Back half of a toy robot's head, which also lets the sound out. Datum: the neck's axis is x = y = 0, rear is +y, z is height above the floor.

The front half meets it at y = 0. That half has 4.6 mm screw bosses that end at (x ±16, z 176, y −9) and (±20, 141, −3), for 2.3 mm screws driven from behind. The speaker is 28 mm across and 5 mm deep and faces the rear; its rim's front is to lie at y = 25.5, z 158.

The head turns by hand on an 18.4 mm neck with a 21.4 mm flange above z 134.4. A rubber ring in the neck's groove, 19.1 mm across at z 132.3, is squeezed in the head's 18.7 mm bore and holds the head where it is turned. On the neck's front side is a lug, 19 mm wide, out to 12.7 mm radius, z 134.4 to 136.4; with it the head must stop 30 degrees each way. Ear flanges, 32.8 mm across, stand at x ±30.2 to 31.5, on an axis at z 154.5. Each has a flat on top, 15.3 mm above that axis, by which the head keeps the ear upright; the ear passes through the head's side at 30.4 mm across. Allow for 50 N straight down on the crown. 200,000 a year.

Speaker, screws and neck stops all lie along one direction, so a single ABS moulding, drawn straight back, holds them all.

A ring on the inside forms the speaker's seat: a bore of about 28.3 mm, 2 mm deep, centres the rim before it is glued. Behind it are 22 holes of 3 mm, one in the middle and rings of 7 and 14, which let the sound out and keep fingers off the cone.

Two ribs begin at x = ±11, beside the neck. After 30 degrees their corners are at 11 × cos 30 = 9.5 mm, just where the lug's sides are.

Four pillars, 7.2 mm across, take in the front's bosses by 1 mm and carry the screw heads in deep wells. The shell is domed and 1.65 mm thick, which suits a push on the crown. Its weak spots are the two grooves beside the crown band: they are 0.7 mm deep and leave 0.95 mm, so the 50 N has still to be tried on a moulded head. Notched ribs hold the rear half of each ear's flange.

The part in FreeCAD (millimetres):

```python
"""Head rear."""

import FreeCAD as App
import Part
from FreeCAD import Vector
from math import copysign, cos, hypot, pi, radians, sin, tan

# the shells part at y = 0 and leave their moulds along y
WALL = 1.5
DRAFT = tan(radians(1))
RIB_DRAFT = tan(radians(0.6))
FAR = 300
CLEAR_D = 2.5
WELL_D = 4.9
PILLAR_D = 7.2
SPIGOT, SEAT = 1, 1.5  # a boss enters its pillar; the floor under the screw's head
HEAD_ROWS = [(0, 130.5, 186.7, 32, (2.7, 2.5)), (9, 130.7, 186, 31.7, (2.6, 2.5)), (18, 131.8, 183.5, 30.5, (2.4, 2.5)),
             (27, 133.8, 178.8, 27.8, (2, 2.5)), (36, 136.8, 171.5, 20.5, (1.8, 2.4))]
HEAD_WALL, HEAD_SIDE_X, HELMET_STEP = 1.65, 33.4, 0.7
CROWN_GROOVE = (9, 13)  # from x to x, each side of the crown band
EAR_Z, EAR_R, EAR_SEAT_R, EAR_SEAT_X, EAR_OUT_X = 154.5, 15.2, 18, 34.2, 39.2
HEAD_SCREWS = [(16, 176, -10), (20, 141, -4)]  # x, z, and y of the joint
SPEAKER_Y, SPEAKER_Z, SOUND_HOLE_D, SOUND_RINGS = 25.5, 158, 3, [(0, 1), (4.9, 7), (9.8, 14)]
EAR_FLANGE_X = (30.2, 31.5)
EAR_FLAT_Z = 15.3
EAR_RIB_X, EAR_RIB_Z, EAR_RIB_T, EAR_RIB_NOTCH = 26.5, 12, 1, 12.3  # inner edge, height from the ear's axis, thickness, depth of the flange's notch
NECK_BORE_R = 9.35
HEAD_FLOOR_Z = 134.1
NECK_FLANGE_TOP = 136.5
NECK_STOP_R = 11


def prism(x0, x1, z0, z1, *stations):
    """An oblong carried along y through stations (place, inset)."""
    x0, x1 = sorted((x0, x1))
    wires = []
    for y, inset in stations:
        a, b, c, d = x0 + inset, x1 - inset, z0 + inset, z1 - inset
        wires.append(Part.makePolygon([Vector(a, y, c), Vector(b, y, c), Vector(b, y, d), Vector(a, y, d), Vector(a, y, c)]))
    return Part.makeLoft(wires, True, True)


def drafted(x0, x1, z0, z1, root, tip, inset=0, draft=DRAFT):
    """An oblong that narrows from its root to its tip."""
    return prism(x0, x1, z0, z1, (root, inset), (tip, inset + abs(tip - root) * draft))


def turned(profile, x, z):
    """A profile (radius, y) revolved about an axis along y through (x, z)."""
    points = [Vector(x, y, z - r) for r, y in profile]
    face = Part.Face(Part.makePolygon(points + points[:1]))
    return face.revolve(Vector(x, 0, z), Vector(0, 1, 0), 360)


def pair(solid):
    return [solid, solid.mirror(Vector(0, 0, 0), Vector(1, 0, 0))]


def both(places):
    return [(hand * u, *rest) for u, *rest in places for hand in (1, -1)]


def half_oval(low, high, depth, fullness, past):
    """Points of a full-cornered half oval, evenly spaced, that leans in from the seam."""
    half, fine = (high - low) / 2, []
    for k in range(721):
        c, s = cos(k * pi / 720), sin(k * pi / 720) if k < 720 else 0
        power = 2 / fullness[c > 0]
        rise = s**power * (depth + past)
        fine.append((low + half + (half - rise * DRAFT) * copysign(abs(c) ** power, c), rise - past))
    run = [0]
    for a, b in zip(fine, fine[1:]):
        run.append(run[-1] + hypot(b[0] - a[0], b[1] - a[1]))
    points = []
    for k in range(1, 16):
        i = next(i for i, s in enumerate(run) if s > run[-1] * k / 16)
        t = (run[-1] * k / 16 - run[i - 1]) / (run[i] - run[i - 1])
        points.append(tuple(a + (b - a) * t for a, b in zip(fine[i - 1], fine[i])))
    return [fine[0], *points, fine[-1]], run[-1] / 16


def spline(points, start, end):
    """A cubic spline through evenly timed points, with its velocity at the start and the end."""
    last = len(points) - 1
    poles = [points[0], points[0] + start / 3, *points[1:-1], points[-1] - end / 3, points[-1]]
    for _ in range(60):  # each sweep brings the curve closer to its points
        for i in range(2, last + 1):
            before = 1 / 4 if i == 2 else 1 / 6
            after = 1 / 4 if i == last else 1 / 6
            poles[i] = (points[i - 1] - poles[i - 1] * before - poles[i + 1] * after) / (1 - before - after)
    curve = Part.BSplineCurve()
    curve.buildFromPolesMultsKnots(poles, [4] + [1] * (last - 1) + [4], [float(k) for k in range(last + 1)], False, 3)
    return curve.toShape()


def skull(inset=0, past=1):
    """The head's smooth body, lofted along x through rows (place, low, high, depth, fullness)."""
    rows = [(-x, *rest) for x, *rest in reversed(HEAD_ROWS[1:])] + HEAD_ROWS
    sections = []
    for k, (at, *sizes, fullness) in enumerate(rows):
        a, b = rows[max(k - 1, 0)], rows[min(k + 1, len(rows) - 1)]
        low, high, depth = (size + way * inset * hypot(1, (b[i] - a[i]) / (b[0] - a[0]))
                            for i, size, way in zip((1, 2, 3), sizes, (1, -1, -1)))
        oval, step = half_oval(low, high, depth, fullness, past + inset / 4)
        points = [Vector(at, d, u) for u, d in oval]
        curve = spline(points, Vector(0, step, -DRAFT * step), Vector(0, -step, -DRAFT * step))
        sections.append(Part.Wire([curve, Part.LineSegment(points[-1], points[0]).toShape()]))
    return Part.makeLoft(sections, True, False, False, 8)


def beyond_seam():
    """All that lies on the other shell's side."""
    return Part.makeBox(2 * FAR, FAR, 2 * FAR, Vector(-FAR, -FAR, -FAR))


def head_skin(inset=0):
    head = skull(inset and inset + HEAD_WALL - WALL)
    if not inset:
        helmet = skull(HELMET_STEP)
        head = head.cut([prism(hand * CROWN_GROOVE[0], hand * CROWN_GROOVE[1], 176, 195, (-0.5, 0.2), (45, -0.3)).cut(helmet)
                         for hand in (1, -1)])
    head = head.common(drafted(-HEAD_SIDE_X, HEAD_SIDE_X, 120, 200, -3, 45, inset))
    if not inset:
        r = EAR_SEAT_R - 0.3
        ear_seat = Part.makeCone(r + 4 * 0.15, r, 4, Vector(32, 0, EAR_Z), Vector(1, 0, 0))
        ear_seat = ear_seat.cut(Part.makeCylinder(FAR, FAR, Vector(EAR_SEAT_X, 0, 0), Vector(1, DRAFT, 0)))
        head = head.fuse(pair(ear_seat)).removeSplitter()
    return head


def within():
    """The room up to the middle of the shell's wall, and the other shell's side: it trims ribs and bosses."""
    return head_skin(WALL / 2).fuse(beyond_seam())


def pin(x, z, tip, root, d, draft):
    """A round pin along y, d across at its tip, that grows toward its root."""
    return Part.makeCone(d / 2, d / 2 + (root - tip) * draft, root - tip, Vector(x, tip, z), Vector(0, 1, 0))


def pillar(x, z, y=0):
    return pin(x, z, y, y + 60, PILLAR_D, RIB_DRAFT)


def well(x, z, y=0):
    r, floor = WELL_D / 2, y + SPIGOT + SEAT
    return turned([(0, y - 1), (r, y - 1), (r - 0.05, y + SPIGOT), (CLEAR_D / 2, y + SPIGOT), (CLEAR_D / 2, floor), (r, floor),
                   (r + 60 * RIB_DRAFT, floor + 60), (0, floor + 60)], x, z)


def rib(x0, x1, z0, z1):
    """A rib that stands on the shell's wall and ends at the seam."""
    return drafted(x0, x1, z0, z1, 45, 0, -45 * RIB_DRAFT, RIB_DRAFT)


def head_openings():
    ears = pair(Part.makeCylinder(EAR_R + 0.15, 5, Vector(31, 0, EAR_Z), Vector(1, 0, 0)))
    return ears + [Part.makeCylinder(NECK_BORE_R, 9, Vector(0, 0, 128))]


def ear_ribs(z):
    """They stand on the side wall, and take a push on the ear; its flange lies in their notch."""
    notch = drafted(EAR_FLANGE_X[0] - 0.25, EAR_OUT_X, z - 2, z + 2, -1, EAR_RIB_NOTCH, -RIB_DRAFT, RIB_DRAFT)
    return pair(rib(EAR_RIB_X, HEAD_SIDE_X, z - EAR_RIB_T / 2, z + EAR_RIB_T / 2).cut(notch))


def head_fittings():
    """The floor round the neck, and what holds and clocks the ears."""
    fittings = [rib(-13.4, 13.4, 128, HEAD_FLOOR_Z - 0.15)]
    for way in (1, -1):
        fittings += ear_ribs(EAR_Z + way * EAR_RIB_Z)
        fittings.append(rib(way * EAR_FLANGE_X[0], way * 34, EAR_Z + EAR_FLAT_Z + 0.3, 178))
    return fittings


shell = head_skin().cut(beyond_seam())
shell = shell.cut(head_skin(WALL))

seat = turned([(12.4, SPEAKER_Y), (14.15, SPEAKER_Y), (14.25, SPEAKER_Y - 2), (15.4, SPEAKER_Y - 2), (15.6, 35), (12.2, 35)], 0, SPEAKER_Z)
stops = [rib(hand * NECK_STOP_R, hand * 13.2, 132, NECK_FLANGE_TOP + 0.2) for hand in (1, -1)]
pillars = [pillar(*joint) for joint in both(HEAD_SCREWS)]
room = within()
features = [solid for feature in [seat] + stops + pillars + head_fittings() for solid in feature.common(room).Solids]
shell = shell.fuse(features).removeSplitter()

shell = shell.cut([well(*joint) for joint in both(HEAD_SCREWS)] + head_openings())
shell = shell.cut([pin(r * sin(2 * pi * k / count), SPEAKER_Z + r * cos(2 * pi * k / count), SPEAKER_Y + 0.5, 35, SOUND_HOLE_D, DRAFT)
                   for r, count in SOUND_RINGS for k in range(count)])

result = shell.removeSplitter()
Part.show(result)
```
